- Purpose: reverses the direction between two gears in a toy's gearbox, when the toy runs forward.
- Datum: the gearbox's middle plane, x toward the left wall.
- Axle: a fixed nylon pin moulded on the left wall, 2.5 mm at its root and slightly tapered, from x = 19.0 to 11.2. A thrust boss, 3.6 mm across, ends at x = 19.0. The wall itself is at 19.3.
- Driver: 16 teeth, x = 13.6 to 18.9, 9.0 mm away.
- Driven: 46 teeth, x = 16.7 to 18.9, 16.5 mm away.
- All teeth module 0.5, 20 degrees, no shift.
- A pinion 6.2 mm across turns 9 mm away, up to x = 16.1.
- The flat face of a turning gear lies at x = 10.5. No clip is wanted.
- 500 rpm; 7.2 N on a tooth with the motor stalled.
- 100,000 a year.

The two centre distances settle the size: 9.0 and 16.5 mm with module 0.5 both give 20 teeth. With tips 1.1 modules high the gear is 11.1 mm across, and it passes the neighbouring pinion by 0.35 mm.

It is moulded in acetal, which runs well on a nylon pin. The 2.6 mm bore leaves 0.1 mm of play at the root of the pin. At 7.2 N the narrower mesh, 2.2 mm wide, bends a tooth with about 7.2/(2.2 x 0.5 x 0.32) = 20 MPa.

The teeth are 4 mm wide, but a hub 4.4 mm across carries the length on to 8.1 mm. It ends 0.3 mm from the turning gear, which keeps the idler on its pin without a clip. The long bore also steadies it.

The gate lies in a well, 1.6 mm wide and 0.3 mm deep, beside the thrust face. Its nib can then rub neither boss nor wall.

CAD program (build123d, mm):

```python
"""Idler. Its thrust face lies on z = 0, which is x = 18.9 in the gearbox; z runs from there toward the middle plane, against x."""

import math
from functools import cache
from build123d import *

THIN = 1.2
RIB_DRAFT = 0.5
SKIN_DRAFT = 2
LEAD_IN = 0.3
MODULE, PRESSURE, THINNING = 0.5, 20, 0.07
MOTOR_PINION = 8
PINION = 10
SWING = 16
IDLER = 20
FINAL = 36
SHIFT = {MOTOR_PINION: 0.5, PINION: 0.3}
ADDENDUM = {MOTOR_PINION: 1.3, PINION: 1.2, SWING: 1.1, IDLER: 1.1}
SHAFT_D = 2
RUN_D = 2.1
GEAR_HUB_D = 4.2
CLUSTER_W = 2
IDLER_W = 4
GATE_ROOM, GATE_WELL_D, GEAR_GATE_R = 0.6, 1.6, 2.8  # the nib of a pin gate lies in a well, off the thrust face and so far from the wall


def involute(angle):
    return math.tan(angle) - angle


def polar(start, length, angle):
    return start[0] + length * math.cos(math.radians(angle)), start[1] + length * math.sin(math.radians(angle))


CASE_X = 19.3
THRUST_H = 0.3
THRUST_GAP = 0.1
THRUST_X = CASE_X - THRUST_H  # gears bear on bosses here, and their teeth stay off the walls
GEAR_X = THRUST_X - THRUST_GAP
CLUSTER_X = 8.5
IDLER_PIN_D = 2.5
IDLER_X = CLUSTER_X + CLUSTER_W + 0.3


def slope(angle):
    return math.tan(math.radians(angle))


def post(x, y, d, z0, z1, draft=RIB_DRAFT, on=Plane.XY):
    """A boss, or the pin that cores a hole: d across at z0 and narrowing toward z1."""
    seat = Plane(on.from_local_coords((x, y, z0)), on.x_dir, on.z_dir * (z1 - z0))
    if not draft:
        return Solid.make_cylinder(d / 2, abs(z1 - z0), seat)
    return Solid.make_cone(d / 2, d / 2 - abs(z1 - z0) * slope(draft), abs(z1 - z0), seat)


def flank(teeth, shift, addendum):
    """Radius and half the tooth's angle, from the root to the tip."""
    pitch, alpha = MODULE * teeth / 2, math.radians(PRESSURE)
    base, root, tip = pitch * math.cos(alpha), pitch - MODULE * (1.25 - shift), pitch + MODULE * addendum
    half = (MODULE * (math.pi / 2 + 2 * shift * math.tan(alpha)) - THINNING) / (2 * pitch) + involute(alpha)
    start = max(base, root + 0.1)
    curve = [(r, half - involute(math.acos(base / r))) for r in (start + (tip - start) * t for t in (0, 0.2, 0.55, 1))]
    return [(root, curve[0][1]), *curve]


def toothed(teeth, profile):
    """A wheel's outline, its first tooth on +x."""
    spot = lambda k, way, r, half: polar((0, 0), r, 360 * k / teeth + way * math.degrees(half))
    edges = []
    for k in range(teeth):
        up, down = [spot(k, -1, *p) for p in profile], [spot(k, 1, *p) for p in reversed(profile)]
        edges += [Edge.make_line(*up[:2]), Edge.make_spline(up[1:]), Edge.make_line(up[-1], down[0]), Edge.make_spline(down[:-1]), Edge.make_line(*down[-2:])]
        edges.append(Edge.make_line(down[-1], spot(k + 1, -1, *profile[0])))
    return Face(Wire(edges))


@cache
def spur(teeth):
    return toothed(teeth, flank(teeth, SHIFT.get(teeth, 0), ADDENDUM.get(teeth, 1)))


def bore(d, length):
    """A through hole with a lead-in at each end."""
    return [post(0, 0, d, 0, length, 0), *(post(0, 0, d + LEAD_IN, z, z + way * LEAD_IN, 45) for z, way in ((0, 1), (length, -1)))]


def gear_gate():
    """Where the gate of a gear that bears on a thrust boss lies, as (x, z)."""
    return GEAR_GATE_R, GATE_ROOM - THRUST_H


def gate_well(x, z):
    return post(x, 0, GATE_WELL_D, 0, z, SKIN_DRAFT)


teeth = IDLER
width = IDLER_W
length = GEAR_X - IDLER_X
bore_d = IDLER_PIN_D + RUN_D - SHAFT_D

with BuildPart() as gear:
    extrude(spur(teeth), width, (0, 0, 1))
    if length > width:
        add(post(0, 0, GEAR_HUB_D + 0.2, width, length))
    if teeth >= FINAL:
        with BuildSketch(Plane.XY.offset(width)):
            Circle(MODULE * teeth / 2 - 2)
            Circle(GEAR_HUB_D / 2 + 0.6, mode=Mode.SUBTRACT)
        extrude(amount=THIN - width, mode=Mode.SUBTRACT)
    if teeth >= IDLER:
        add(gate_well(*gear_gate()), mode=Mode.SUBTRACT)
    add(bore(bore_d, length), mode=Mode.SUBTRACT)

result = gear.part
```
